When the boom of a log lifter is stowed, its heel comes down on two rubber buffers, and this part carries them inside the machine's head frame. It sits between two upright webs whose inner faces are 156 mm apart, against a cross plate behind. From that cross plate's front face, the buffers' centres lie 66 mm forward and 42 mm to each side of the middle. Each buffer is 40 mm in diameter with an M10 thread in its base, and must be replaceable from below. The webs' top edges are 8 mm above the buffers' seat. With the shock of a quick stow, each buffer presses down with 2 kN. 100 a year, outdoors.

The two webs and the cross plate offer three edges to weld to, so a plain flat plate is enough: 156 × 101 mm, 8 mm thick, laser cut from S355. Its front edge lies 35 mm ahead of the buffers' centres, 15 mm more than their radius.

Each buffer stands 36 mm from its web. Taken as simply supported there, the plate sees 2 kN × 36 mm = 72 Nm. Across the line of the holes 90 mm of width is left, which makes 75 MPa. The third welded edge lowers that further.

Two 11 mm holes take M10 screws from underneath, so a worn buffer comes off with one spanner. The top face lies 8 mm below the webs' edges, which gives the upper weld a corner to sit in.

CAD program (build123d, mm):

```python
"""Buffer shelf.

x runs to the rear, with the cross plate's front face at x = -252; y = 0 is midway between the webs. z = 0 is the underside, and the buffers sit on z = 8.
"""

import math
from build123d import *

HEAVY = 8
CLEAR = {5: 5.5, 6: 6.6, 8: 9, 10: 11, 12: 13.5, 14: 14.5, 20: 21}
HEAD_IN = 78
HEAD_REAR = -252
BUFFER_AT = -318
BUFFERS_Y = (-42, 42)


def rounded(corners, closed=True):
    """Lines and arcs through corners (x, y, z) or (x, y, z, radius)."""
    points, ends, edges = [Vector(*c[:3]) for c in corners], [], []
    for k, (c, p) in enumerate(zip(corners, points)):
        if len(c) < 4 or not closed and k in (0, len(points) - 1):
            ends.append((p, None, p))
            continue
        u, v = (points[k - 1] - p).normalized(), (points[(k + 1) % len(points)] - p).normalized()
        half = math.radians(u.get_angle(v)) / 2
        ends.append((p + u * c[3] / math.tan(half), p + (u + v).normalized() * c[3] * (1 / math.sin(half) - 1), p + v * c[3] / math.tan(half)))
    for k, (a, middle, b) in enumerate(ends):
        if middle is not None:
            edges.append(Edge.make_three_point_arc(a, middle, b))
        if (closed or k < len(ends) - 1) and (ends[(k + 1) % len(ends)][0] - b).length > 1e-6:
            edges.append(Edge.make_line(b, ends[(k + 1) % len(ends)][0]))
    return Wire(edges)


def outline(corners, plane=Plane.XY):
    """A face through corners (x, y) or (x, y, radius), looking along the plane's normal."""
    area = sum(a[0] * b[1] - a[1] * b[0] for a, b in zip(corners, corners[1:] + corners[:1]))
    return plane * Face(rounded([(c[0], c[1], 0, *c[2:]) for c in corners[:: 1 if area > 0 else -1]]))


def box(x0, x1, y0, y1, r=0):
    return [(x, y, r) if r else (x, y) for x, y in ((x0, y0), (x1, y0), (x1, y1), (x0, y1))]


def holes(points, d, plane=Plane.XY, depth=None):
    with Locations(*[plane.location * Pos(*p) for p in points]):
        Hole(d / 2, depth)


with BuildPart() as part:
    extrude(outline(box(BUFFER_AT - 35, HEAD_REAR, -HEAD_IN, HEAD_IN)), HEAVY)
    holes([(BUFFER_AT, y) for y in BUFFERS_Y], CLEAR[10])

result = part.part
```
